A 43 g camera mount stands loose on a table and swings its head quickly. Something under its plastic foot has to stop the base from creeping round.

- The foot's flat underside is a 32-sided shape, 54.9 mm across its flats, with one side cut straight 23.9 mm from the centre (x = 23.9).
- Each swing puts 1.3 mN m on the base about the vertical. Hold at least three times that on a smooth table, at a friction coefficient of 0.6.
- Two 2.9 mm screws pass through at y = ±24 when a user fixes the mount to a bracket.
- The part must stay on the foot when the mount is lifted, and must not show beyond its edge.
- Up to 1.5 mm of height is available.
- 50 are needed a year, for indoor use.

Grip against turning is friction times weight times radius, so the contact belongs at the rim. A ring from 20.4 to 27.4 mm radius bears at 24 mm on average and holds 0.6 × 0.42 N × 24 mm = 6 mN m, over four times what a swing puts on the base. A full disc of the same size would act at two thirds of its radius, 18 mm, and hold only 4.6.

The outer radius stays just inside the foot's flats, and the straight side follows the foot's. Two 3.4 mm holes pass the screws and leave at least 1.7 mm of rubber beside them.

Self-adhesive natural rubber sheet, 1 mm thick, needs no separate glue. A laser cuts the outline with the liner down, so no die has to be made for 50 pieces.

CAD program (build123d, mm):

```python
"""Sole pad."""

from build123d import *

LEAD_IN = 0.4  # chamfer round the foot's underside; the pad's straight side stays inside it
FOOT_FLAT = 24.3  # one side of the rim is cut flat
PAD_T, PAD_R, PAD_BORE_R, PAD_FLAT = 1, 27.4, 20.4, FOOT_FLAT - LEAD_IN  # rubber ring under the rim, which takes the pan's reaction
FIX_PITCH = 48
FIX_HOLE = 3.4

with BuildPart() as pad:
    with BuildSketch():
        Circle(PAD_R)
        split(bisect_by=Plane.YZ.offset(PAD_FLAT), keep=Keep.BOTTOM)
        Circle(PAD_BORE_R, mode=Mode.SUBTRACT)
        with GridLocations(0, FIX_PITCH, 1, 2):
            Circle(FIX_HOLE / 2, mode=Mode.SUBTRACT)
    extrude(amount=PAD_T)

result = pad.part
```
